- Needed: 480 a year, four to each counterweight.
- Job: guide a hanging steel weight of 144 kg along a bar on each side wall of its shaft, at up to 0.63 m/s.
- Datum: the weight's side face, 101.6 mm wide. The wall is 27.06 mm away.
- The guide bar is 19.05 mm square, stands on the wall, is painted with it and faces the middle of the weight's side.
- Two rubber plugs in the left wall stand 3 mm into the shaft, where the shoes' edges pass.
- The bars are welded in and the weight is flame-cut, so expect errors of about a millimetre across the gap and less along the wall.
- Side loads are light. Dust is present, and nobody will grease it.
- It must come off the weight with a hand tool.

A dry, dusty slide against painted steel suits acetal: it runs without grease, also on the steel where the paint wears through, and doesn't swell. The shoe is a block of 63.5 x 60 x 22 mm, milled from bar in one set-up.

Its groove is 20.05 mm wide, 0.5 mm of play on each flank. The floor is 6.5 mm thick, which leaves 1.5 mm to the bar's face. That larger play is needed because both shoes of a pair share the errors of walls, bars and weight; a tight floor would jam between them. The flanks overlap the bar by 14 mm, and the shoe's top is 5 mm off the wall. When its floor lies on the bar, 3.5 mm are left, which clears the plugs by half a millimetre. The welds at the bar's foot must stay below that too: make them fillets of 3 mm leg at most.

Two M6 screws, 42 mm apart, sit beside the groove. Their counterbores are 14 mm across and 8.5 mm deep, so that a washer spreads the load on the plastic and the heads stay below the surface.

CAD program (CadQuery, mm):

```python
"""Weight shoe."""

import cadquery as cq

T8 = 7.94
CLEAR = {3: 3.4, 4: 4.5, 5: 5.5, 6: 6.6, 8: 9, 10: 11, 12: 13.5}

COLUMN_W = 350
INSIDE_W = COLUMN_W - 2 * T8
GUIDE_BAR = 19.05
WEIGHT_W = 280
SHOE_W = 63.5
SHOE_H = 60
SHOE_T = 22
FLANK_PLAY, FLOOR_PLAY = 0.5, 1.5  # of a shoe: the guides are welded, and the weight is flame-cut
SHOE_FLOOR = INSIDE_W / 2 - GUIDE_BAR - WEIGHT_W / 2 - FLOOR_PLAY
SHOE_SCREWS = [(-21, 0), (21, 0)]

shoe = (
    cq.Workplane("XY")
    .box(SHOE_W, SHOE_H, SHOE_T, centered=(True, True, False))
    .faces(">Z")
    .workplane()
    .rect(GUIDE_BAR + 2 * FLANK_PLAY, SHOE_H)
    .cutBlind(SHOE_FLOOR - SHOE_T)
    .pushPoints(SHOE_SCREWS)
    .cboreHole(CLEAR[6], 14, 8.5)
)

result = shoe
```
